A wafer saw's turntable rises through a hole in a flat water cover, with its motor just below. Cutting water lies on the cover, and a fixed barrier round the hole must keep it from running down into the motor.

- Cover: 1.5 mm stainless 304 sheet with a 154 mm hole. Its top is the datum for heights, the turntable's axis that for diameters.
- Turntable: a 150 mm hub passes through the hole. Above the cover it widens into a plate whose underside is at 10 mm. A skirt hangs from this plate, 196 mm inside and 208 mm outside, down to 2 mm.
- The turntable turns through 380° at up to 360°/s and must never touch the barrier. No rubbing seal.
- The barrier travels with the cover and carries no load but splashes.
- It is always wet with water and silicon slurry, and must not rust.
- One for each machine, 200 machines a year.

A plain upright ring is enough here, because the turntable's skirt already forms the other half of a labyrinth. Water has to pass the 2 mm gap under the skirt, climb 8 mm of wall and then turn over its top.

The ring is 8 mm high, which leaves 2 mm below the turning plate and puts its rim 6 mm above the skirt's lower edge. So no straight path leads from the side into the hole. Its bore of 157 mm clears the hub by 3.5 mm all round. It also keeps the ring 1.5 mm back from the edge of the hole, so the whole wall stands on sheet.

It is made from a laser-cut strip of 1.5 mm stainless 304, about 498 mm long (π × 158.5), rolled and welded at the seam. This wastes far less than cutting a ring from solid. As the cover is the same steel, the ring is welded to it.

The model, in FreeCAD:

```python
"""Labyrinth collar."""

import FreeCAD as App
import Part
from FreeCAD import Vector

SHEET = 1.5
COVER_HOLE = 154

d = COVER_HOLE + 6
long = 8
wall = SHEET

stub = Part.makeCylinder(d / 2, long)
bore = Part.makeCylinder(d / 2 - wall, long)

result = stub.cut(bore)
Part.show(result)
```
